- Pivot for a folding table leg that swings about a quarter turn at each use; two per table, 40,000 a year.
- The leg is a 35 mm square tube with 1.2 mm walls. It turns inside a fork with 2 mm cheeks whose outer faces are 40 mm apart. All holes are 6.4 mm.
- Datum: the outer face of the outer cheek. The table's side wall stands 17.5 mm beyond it. When the leg is folded, a flat link of its stay lies across the pin's end, 4.8 mm beyond the datum. On the other side there is free room for fitting.
- Load: 245 N across the pin, when the table is loaded at one corner.
- It must not work loose, and the leg must not be squeezed.
- Used outdoors, without oil.

At 245 N, strength barely matters. A 6 mm pin in double shear sees 245 / (2 x 28.3) = 4.3 MPa, and each leg wall is pressed with 122 / (6 x 1.2) = 17 MPa. The 6 mm shank follows the holes and leaves 0.4 mm of play for turning without oil.

The pin goes in from the free side. A head of 10 x 2 mm stops it there, and a 5 mm circlip holds the other end. The groove starts 40.5 mm under the head, so the fork keeps 0.5 mm of end play and is never clamped on the leg. The shank ends 3 mm past the groove's start, only 3.5 mm beyond the cheek, which leaves 1.3 mm to the folded stay. A 0.6 mm chamfer helps it through four holes.

At 40,000 a year it is cold headed from C10C wire. The groove is rolled rather than turned, and zinc plating protects it.

CAD program (CadQuery, mm):

```python
"""Leg pin. Origin under the head, on the inner cheek; the shank points to -Z, and the brief's datum lies at z = -40."""

import cadquery as cq

STRIP = 2
PIN = 6
CLIP = 0.7
CLIP_GROOVE = 5
INNER = 35
FORK_W, LEG_PIN_HEAD, LEG_PIN_END = INNER + 1 + 2 * STRIP, (10, 2), 3  # leg bracket and its pin
LEG_PIN_GRIP = FORK_W + 0.5

head = cq.Workplane("XY").circle(LEG_PIN_HEAD[0] / 2).extrude(LEG_PIN_HEAD[1]).faces(">Z").edges().fillet(1)
shank = (
    cq.Workplane("XY")
    .circle(PIN / 2)
    .extrude(-(LEG_PIN_GRIP + LEG_PIN_END))
    .faces("<Z")
    .edges()
    .chamfer(0.6)
)
groove = (
    cq.Workplane("XY", origin=(0, 0, -LEG_PIN_GRIP))
    .circle(PIN / 2)
    .circle(CLIP_GROOVE / 2)
    .extrude(-(CLIP + 0.05))
)
pin = head.union(shank).cut(groove)

result = pin
```
